Six identical posts hold two horizontal steel plates apart in the base of an indoor delivery robot, which makes 9,000 a year. From the top face of the lower plate, the upper plate's underside is at 196 mm. The lower plate is 8 thick and the upper one 4, and both have 6.6 holes on each post's axis. Four guide rods for the wheels span the same gap, so the posts must match each other in length. The whole laden robot weighs 785 N; assume that one post may carry all of it for a moment. Around the tightest post, 36 mm of diameter is free.

Length and squareness matter here, not strength. I turn the post from 20 mm round bar of 6061-T6 and face both ends, so that 196 repeats across all six and the plates lie parallel.

The narrowest section is at the threads: pi/4 x (20^2 - 6^2) = 286 mm2, so 785 N gives under 3 MPa. The diameter is there for the ends, which seat broadly round the 6.6 holes and keep the stack from racking. It leaves 8 clear all round in the tightest place.

Each end has an M6 thread 16 deep. An M6 x 20 screw through the 8 mm plate and an M6 x 16 through the 4 mm one both engage by 12, twice the thread's diameter, which suits aluminium. Both ends are the same, so the post can't be fitted upside down. Anodising protects it, with the threads masked.

The model, in CadQuery:

```python
"""Long post."""

import cadquery as cq

PITCH = {3: 0.5, 4: 0.7, 5: 0.8, 6: 1, 12: 1.25, 16: 1, 22: 1}
PLATE_Z = 70
PLATE_T = 8
DECK_Z = 274
PLATE_TOP = PLATE_Z + PLATE_T
POST_D, POST_THREAD = 20, {4: 12, 6: 16}


def tapped(size, depth):
    """A blind thread, and the tap drill's hole beyond it."""
    d = size - PITCH[size]
    drill_depth = depth + 3 * PITCH[size]
    return (
        cq.Workplane("XZ")
        .polyline([
            (0, 0),
            (size / 2, 0),
            (size / 2, depth),
            (d / 2, depth),
            (d / 2, drill_depth),
            (0, drill_depth + 0.3 * d),
        ])
        .close()
        .revolve(360, (0, 0, 0), (0, 1, 0))
    )


length = DECK_Z - PLATE_TOP
size = 6

thread = tapped(size, POST_THREAD[size])

result = (
    cq.Workplane("XY")
    .circle(POST_D / 2)
    .extrude(length)
    .cut(thread)
    .cut(thread.mirror("XY").translate((0, 0, length)))
)
```
